Under each motor of a spraying drone a spinning-disc atomiser hangs from a swinging knuckle. Your part joins the two and hides the hose and the lead between them.

Take the knuckle's lower face as zero. The top face of the atomiser's housing is 83 mm below it. Both have an M20 x 1 socket on the common axis, 12 mm deep and threaded for at least the first 10 mm. Inside run a hose of 8 mm and a lead of 4 mm, side by side. The hose's centre lies 3.5 mm to one side of the axis and the lead's 5 mm to the other, so together they need a bore of 15 mm, and the hose's union of 14 mm must pass on its own.

The whole atomiser weighs about 0.4 kg; at 3 g that is 12 N, some 113 mm below the knuckle. Pesticide runs down the outside. With four on each aircraft we need 4,000 a year.

A round tube with a thread at each end does this, so it is turned from 6061-T6 and anodised.

The hose and lead set the bore at 16 mm, which also passes the union. Outside it is 22 mm, 1 mm a side more than the thread. That leaves a shoulder at each end, and the two shoulders, 83 mm apart, seat on the faces of knuckle and housing and set the length.

Beyond each shoulder come a relief 2 mm long and 18.4 mm across, so that the thread can be cut clear of the shoulder, and then 7 mm of thread. Each end is 9 mm long and doesn't reach the bottom of its 12 mm socket. Both threads are set in a thread sealant that cures, which keeps the pesticide out and the joints from working loose.

The relief is the thinnest section, with 1.2 mm of wall. 12 N at 113 mm is 1.4 N m, or about 5 MPa there.

A shallow neck, 19.5 mm across, lies just above the lower shoulder.

The part in build123d (millimetres):

```python
"""Stalk."""

import math
from build123d import *

PITCH = {2.5: 0.45, 3: 0.5, 4: 0.7, 5: 0.8, 6: 1, 10: 1.5, 20: 1}  # ISO metric coarse; M20 is fine
PLATE_T = 3
CLAMP_LOW = -38
MOUNT_H = 29
STALK_D, STALK_BORE, STALK_THREAD, STALK_END, STALK_NECK = 22, 16, 20, 9, (19.5, 2, 8)
STALK_RELIEF = 2
STALK_RELIEF_D = 18.4
MOUNT_TOP = CLAMP_LOW - PLATE_T
STALK_TOP = MOUNT_TOP - MOUNT_H
HOUSING_TOP = -153


def sin(degrees):
    return math.sin(math.radians(degrees))


def tan(degrees):
    return math.tan(math.radians(degrees))


def outline(points, plane=Plane.XY):
    """A face through corners (u, v) or (u, v, radius)."""
    edges, ends = [], []
    for before, here, after in zip([points[-1], *points], points, [*points[1:], points[0]]):
        corner = Vector(*here[:2])
        back, on = ((Vector(*p[:2]) - corner).normalized() for p in (before, after))
        radius, half = here[2] if len(here) > 2 else 0, back.get_angle(on) / 2
        ends.append((corner + back * (radius / tan(half)), corner + on * (radius / tan(half))))
        if radius:
            edges.append(Edge.make_three_point_arc(ends[-1][0], corner + (back + on).normalized() * (radius / sin(half) - radius), ends[-1][1]))
    edges += [Edge.make_line(a[1], b[0]) for a, b in zip(ends, [*ends[1:], ends[0]]) if (a[1] - b[0]).length > 1e-6]
    face = Face(Wire(edges))
    return plane * (face if face.normal_at().Z > 0 else -face)


def turned(points, axis=Axis.Z, arc=360):
    """A solid of revolution: (radius, height) about Z, or (length, radius) about X."""
    return Solid.revolve(outline(points, Plane.XY if axis == Axis.X else Plane.XZ), arc, axis)


def drill(bores):
    """Cuts holes in the part being built. A tapped one goes on at its core size, to the drill's point."""
    for bore in bores:
        core = bore.d - PITCH[bore.d] if bore.thread else bore.d
        mouth = [(bore.d / 2, 0), (bore.d / 2, bore.thread)] if bore.thread else []
        rest = [(core / 2, bore.thread), (core / 2, bore.depth), (0, bore.depth + 0.3 * core)] if bore.depth > bore.thread else [(0, bore.depth)]
        add(Plane(origin=bore.at, z_dir=bore.along) * turned([(0, 0), *mouth, *rest]), mode=Mode.SUBTRACT)


def revolved(points, bores=()):
    with BuildPart() as piece:
        revolve(outline(points, Plane.XZ), Axis.Z)
        drill(bores)
    return piece.part


STALK_L = STALK_TOP - HOUSING_TOP

r, thread, relief = STALK_D / 2, STALK_THREAD / 2, STALK_RELIEF_D / 2
end = [(r, 0), (relief, 0), (relief, STALK_RELIEF), (thread, STALK_RELIEF), (thread, STALK_END - 0.7), (thread - 0.7, STALK_END), (STALK_BORE / 2, STALK_END)]
neck, low, high = STALK_NECK[0] / 2, STALK_NECK[1] - STALK_L, STALK_NECK[2] - STALK_L

result = revolved([*end, *((x, -STALK_L - z) for x, z in reversed(end)), (r, low), (neck, low), (neck, high), (r, high)])
```
